The cabinet's front door is 22 mm thick and comes off for service. At four places we need something behind it for a 4 × 40 wood screw to bite into. Design that piece; we use 800 a year.

It sits on the inner face of a mahogany stile, which runs back 47 mm behind the door. The screw's axis is 13 mm from that face, and its head is flush with the door's front. The transformer tank must still slide out between the left and right pieces. The side faces are 366 mm apart and the tank's body 300 wide. Its lid is 336 wide, and the lid's rim passes 145 mm above the lower screws.

Allow a 100 N tug on the door, all on one piece. Indoors, dry.

A full-height batten would be the simple answer, but the tank's lid is wider than the gap it would leave. So each screw gets its own short block, 80 mm long. It ends 40 mm above the screw, and the lid's rim passes at 145.

The block is mahogany like the stile, so one glue and one varnish suit both. It is 26 mm wide, which centres the screw and leaves 7 mm beside the tank's body. It is 22 mm deep. The screw has 40 − 22 = 18 mm left after the door, so its point stays inside.

The glued face is 80 × 22 = 1,760 mm². A 100 N tug shears it at 0.06 MPa. The screw pulls 13 mm off that face, so it also prises the block with 1,300 N·mm. That puts 1,300 ÷ (80 × 22² ÷ 6) = 0.2 MPa of tension on the joint's rear edge. Mahogany bears 2 MPa or more across the grain, so the block needs no screws of its own. One 2.8 mm pilot hole runs right through, which keeps the block from splitting. It is sawn and drilled, and the glue face is masked from the varnish.

The model, in CadQuery:

```python
"""Cleat."""

import cadquery as cq

BOARD = 22
CLEAT_W = 26
CLEAT_L = 80

result = (
    cq.Workplane("XY")
    .box(BOARD, CLEAT_W, CLEAT_L, centered=(False, True, True))
    .faces("<X")
    .workplane(origin=(0, 0, 0))
    .hole(2.8)
)
```
